A hub motor's axle is clamped in a fork whose slots are open to the rear. If a nut loosens, the axle must neither turn nor slide out. This part guards against both at the inboard cheek.

Take the axle's centre on the cheek's inboard face as datum. The axle is M16 with horizontal flats 12 mm apart and stands 26 mm out of the cheek. Its locknut, 24 mm across flats, needs 20 of these and presses on your part. The cheek has an M8 place 40 mm ahead, at axle height. A cable guard begins 20 mm below the axle's centre. The motor's cable leaves through the axle, and its 11.5 mm plug must pass your part.

The peak is 80 N m, shared with the two slots: count on 27 N m here. Outdoors, wet. 60 a year.

A closed hole does both jobs: its flats stop the axle from turning, and its rim keeps the axle from sliding out of the slot. I cut it by laser from 5 mm stainless 304, flat, with no fold. With the nut's 20 mm, 5 mm uses 25 of the 26 available.

The hole is 16.2 mm round with flats 12.2 apart, so the 11.5 mm plug passes. The loaded halves of the flats see about 145 MPa on average at 27 N m, with more at their corners, which may bed in a little. The M8 bolt, 40 mm away, takes 27 / 0.04 = 675 N in a 9 mm hole.

The outline is a slot shape, 34 mm wide and 74 long. Its lower edge lies 17 mm under the axle's centre, 3 clear of the guard, and the nut sits fully on it.

The part in OpenSCAD (millimetres):

```openscad
// Torque arm.

$fn = 96;

CLEAR = 9;  // clearance hole, M8
FORK_T = 5;
AXLE_FLATS = 12;
SLOT_PLAY = 0.2;
ARM_REACH = 40;

eps = 0.01;

module axle_slot() {
    intersection() {
        circle(8.1);
        square([20, AXLE_FLATS + SLOT_PLAY], center = true);
    }
}

module arm() {
    linear_extrude(FORK_T)
        difference() {
            hull() {
                translate([-ARM_REACH, 0]) circle(d = 34);
                circle(d = 34);
            }
            axle_slot();
            translate([-ARM_REACH, 0]) circle(d = CLEAR);
        }
}

arm();
```
